Design the lower seat of a coil spring in a wheel suspension. The spring surrounds a hardened, ground 12 mm rod and pushes down on a carriage that slides along that rod.

Datum is the top face of the carriage's bush, a flat bronze rim 20 mm in diameter around the rod. The spring's upper seat is 56 mm above it at ride height, and the spring must then be 52 mm long. Its wire is 3 mm and its outside diameter 22 mm, with closed ends.

The carriage moves 15 mm up and 10 mm down, and your part travels with it. The spring presses with up to 380 N. It must never rub on the rod. Keep within 34 mm diameter. Dust gets in, and nobody will grease it. Yearly need: 480.

The spring has to be centred, because only 2 mm separates its inside from the rod. A collar does that. I turn it from acetal rod, which slides dry on ground steel and doesn't score it. For 480 simple rings a year a mould isn't worth having.

The flange is 4 mm thick, which takes up the difference between 56 and 52 mm. At 24 mm diameter it reaches 1 mm beyond the spring all round. Above it a 15 mm spigot enters the 16 mm inside of the spring with 0.5 mm of room on each side. It stands 4 mm high, past the first coil, and a 0.5 mm chamfer leads the spring on.

The bore is 12.4 mm, so the ring follows the carriage without gripping the rod. On the bush's rim, about 180 mm², 380 N gives 2.1 MPa.

CAD program (CadQuery, mm):

```python
"""Spring ring."""

import cadquery as cq

RING_D, RING_T, RING_BORE, RING_SPIGOT, RING_H = 24, 4, 12.4, 15, 8

EDGE = 0.5  # lead-in chamfers

result = (
    cq.Workplane("XY")
    .circle(RING_D / 2)
    .circle(RING_BORE / 2)
    .extrude(RING_T)
    .union(
        cq.Workplane("XY")
        .circle(RING_SPIGOT / 2)
        .circle(RING_BORE / 2)
        .extrude(RING_H)
        .faces(">Z")
        .edges(cq.selectors.RadiusNthSelector(-1))
        .chamfer(EDGE)
    )
)
```
